Front of a welded electronics cabinet; it carries the door and helps to carry the roof.
- Datum: outer front left corner at the floor; x right, y back, mm.
- Base flange face at y = 2, base underside z = 15, roof underside z = 811.
- The left wall's inner face is x = 2, starting at y = 4. The right side, x = 381, is a service opening whose panel starts at y = 22.
- A card cage 268 wide and 270 high enters at x = 26 to 294. Cards leave at x = 79 to 241.
- Hinges: M4 screws at x = 353.5, z = 130, 140, 550, 560. The lower hinge loads them with about 440 N.
- A corner post of 2 mm sheet, welded in behind the right edge, closes it into a box from x = 344 to 381, y = 0 to 20, z = 35 to 811. The hinge screws go in through 8 mm holes in its back.
- Door bumpers: 4 mm stems at x = 12, z = 135 and 555.
- The door lock's cam grips behind the frame at z = 274, its tip at x = 8.
- Instrument bezel: opening 307 x 88, centre x = 190.5, z = 736.5, M4 screws 329 x 70 apart.
- 150 yearly.

Door, bezel and cage all meet in this one face, so it is a single 2 mm DC01 sheet, laser-cut with all its openings, bent, welded in and powder coated.

Both upright edges fold back 20 mm. The left return laps 16 mm inside the left wall, which gives room for spot welds. The right return and the corner post close the edge beside the service opening into a box, which takes the hinges' load. The return stays 2 mm clear of the panel.

The doorway is 322 x 568 mm. Its left edge at x = 19 clears the cage by 7 mm and still leaves 11 mm of sheet for the lock cam to grip. The 50 mm corner radii keep the frame stiff against racking, and the top edge is still straight from x = 69 to 291, beyond the outer cards.

The bay cut-out is 2 mm larger all round than the bezel's opening, so its edge stays hidden. Four 5.4 mm holes there take clinch nuts, because 2 mm of sheet holds fewer than three M4 threads.

The part in CadQuery (millimetres):

```python
"""Front frame. Its left edge laps inside the left wall."""

import cadquery as cq

T, R = 2, 2  # thickness and inner bend radius
CLEAR_M4 = 4.5
CLINCH_HOLE = 5.4
WIDTH = 381
HEIGHT = 813
FLOOR_GAP = 15
RIM = 20
DOORWAY_X, DOORWAY_Z, DOORWAY_R = (19, 341), (62, 630), 50
BAY_Z = 736.5
BAY_OPENING = (307, 88)
BAY_SCREWS = (329, 70)
DOOR_Z = 345
BUMPER_STEM = 4
PIVOT_IN = 6.5
HINGE_SPAN = 420
NECK_X = -21
BLOCK_SCREWS = 10

HINGES = [DOOR_Z + s * HINGE_SPAN / 2 for s in (-1, 1)]
HINGE_SCREWS = [(WIDTH - PIVOT_IN + NECK_X, z + s * BLOCK_SCREWS / 2) for z in HINGES for s in (-1, 1)]
DOOR_BUMPERS = [(12, z) for z in HINGES]


def opening(x, z, width, height, radius):
    """A cutter for a round-cornered opening in the front sheet."""
    return (
        cq.Workplane("XZ")
        .center(x, z)
        .rect(width, height)
        .extrude(-T)
        .edges("|Y")
        .fillet(radius)
    )


# An upright sheet from the base's underside to the top
height = HEIGHT - T - FLOOR_GAP
inside = (
    cq.Workplane("XY", origin=(2 * T, T, FLOOR_GAP))
    .box(WIDTH - 3 * T, RIM - T, height, centered=False)
    .edges("|Z and <Y")
    .fillet(R)
)
part = (
    cq.Workplane("XY", origin=(T, 0, FLOOR_GAP))
    .box(WIDTH - T, RIM, height, centered=False)
    .edges("|Z and <Y")
    .fillet(R + T)
    .cut(inside)
)

doorway = opening(
    sum(DOORWAY_X) / 2,
    sum(DOORWAY_Z) / 2,
    DOORWAY_X[1] - DOORWAY_X[0],
    DOORWAY_Z[1] - DOORWAY_Z[0],
    DOORWAY_R,
)
bay = opening(WIDTH / 2, BAY_Z, BAY_OPENING[0] + 4, BAY_OPENING[1] + 4, 2)
part = part.cut(doorway).cut(bay)

bay_holes = (
    cq.Workplane("XZ")
    .center(WIDTH / 2, BAY_Z)
    .rarray(*BAY_SCREWS, 2, 2)
    .circle(CLINCH_HOLE / 2)
    .extrude(-T)
)
hinge_holes = cq.Workplane("XZ").pushPoints(HINGE_SCREWS).circle(CLEAR_M4 / 2).extrude(-T)
bumper_holes = cq.Workplane("XZ").pushPoints(DOOR_BUMPERS).circle(BUMPER_STEM / 2).extrude(-T)

result = part.cut(bay_holes).cut(hinge_holes).cut(bumper_holes)
```
